Carry the magnetic flux round the outside of a small pilot coil in a pneumatic valve terminal, and hold the coil down. Taking the coil's axis and the plastic floor under this part as datum, a 3.0 mm core with a 1.2 mm bore comes up through it from below, a 2.9 mm armature moves freely through its top, and between them stands a bobbin 8 mm square and 12.4 mm high, with two 2 mm posts 2.75 mm to either side and 3.8 mm behind the axis that rise past the top; a 1.6 mm screw sits 5.9 mm behind, slots in the plastic walls, 10.3 mm across outside, lie 4.4 to 7.2 mm ahead and 4.9 to 12 mm up, and the next coil follows at 15 mm. The core pushes up with 20 N at 8 bar, and 220,000 are needed a year.

A C-shaped strip closes the magnetic circuit and can slide over the wound bobbin from the front. It is stamped from 1 mm DC01, a soft steel that carries flux well and folds cleanly, and zinc plated. At 7.2 mm wide its back has 7.2 mm² of section, more than the core's 5.9 mm².

- The legs are 12.5 mm apart, 0.1 mm more than the bobbin.
- The lower hole is 3.06 mm, for a small magnetic gap at the core. The upper one is 3.2 mm, which leaves 0.15 mm round the armature so that it doesn't rub.
- The upper leg ends in a 3.6 mm radius. A square end would hit the bobbin's posts; this clears them by 0.09 mm.
- The lower leg runs 7.8 mm back to take the screw, 0.1 mm short of the next yoke. If it carried the core's push alone, it would see 20 x 5.9 / 0.9 = 131 MPa at the screw hole.
- Two folded ears, 2.6 mm long, enter the slots and stop the yoke turning about its one screw.

The model, in build123d:

```python
"""Yoke."""

from build123d import *

VALVE_W = 10.3
HALF = VALVE_W / 2
FLOOR_H = 11
CASE_FLOOR = 1
YOKE_Z, YOKE_T, YOKE_R, YOKE_W, YOKE_H = FLOOR_H + CASE_FLOOR, 1, 0.5, 7.2, 14.5
YOKE_BACK, YOKE_FOOT, YOKE_SCREW, YOKE_SCREW_HOLE, YOKE_HOLES = 7.1, 7.8, 5.9, 1.8, (3.06, 3.2)
EAR_L = 2.6
EAR_Z = (17, 23.5)
CUT = Mode.SUBTRACT
UP = (0, 0, 1)
DOWN = (0, 0, -1)
ON_BASE = (Align.CENTER, Align.CENTER, Align.MIN)


def block(x0, x1, y0, y1, z0, z1, mode=Mode.ADD):
    with Locations(((x0 + x1) / 2, (y0 + y1) / 2, (z0 + z1) / 2)):
        Box(abs(x1 - x0), abs(y1 - y0), abs(z1 - z0), mode=mode)


def rod(at, way, d, length, mode=Mode.ADD):
    with Locations(Plane(at, z_dir=way)):
        Cylinder(d / 2, length, align=ON_BASE, mode=mode)


def hole(at, way, d, depth):
    rod(at, way, d, depth, CUT)


outer = YOKE_R + YOKE_T
with BuildPart() as yoke:
    with BuildSketch(Plane.YZ), Locations((YOKE_BACK, YOKE_H / 2)):
        RectangleRounded(4 * YOKE_BACK, YOKE_H, outer)
        RectangleRounded(4 * YOKE_BACK - 2 * YOKE_T, YOKE_H - 2 * YOKE_T, YOKE_R, mode=CUT)
    extrude(amount=YOKE_W / 2, both=True)
    block(-HALF, HALF, 0, 3 * YOKE_BACK, 0, YOKE_H, CUT)
    block(-YOKE_W / 2, YOKE_W / 2, 0, YOKE_FOOT, 0, YOKE_T)
    rod((0, 0, YOKE_H), DOWN, YOKE_W, YOKE_T)
    with BuildSketch(Plane.XY.offset(EAR_Z[0] - YOKE_Z)):  # ears, which key it in the slots of the plastic walls
        RectangleRounded(VALVE_W, 2 * YOKE_BACK, outer)
        RectangleRounded(VALVE_W - 2 * YOKE_T, 2 * (YOKE_BACK - YOKE_T), YOKE_R, mode=CUT)
        with Locations((0, EAR_L)):
            Rectangle(VALVE_W, 2 * YOKE_BACK, mode=CUT)
    extrude(amount=EAR_Z[1] - EAR_Z[0])
    hole((0, 0, 0), UP, YOKE_HOLES[0], YOKE_T)
    hole((0, 0, YOKE_H), DOWN, YOKE_HOLES[1], YOKE_T)
    hole((0, YOKE_SCREW, 0), UP, YOKE_SCREW_HOLE, YOKE_T)

result = yoke.part
```
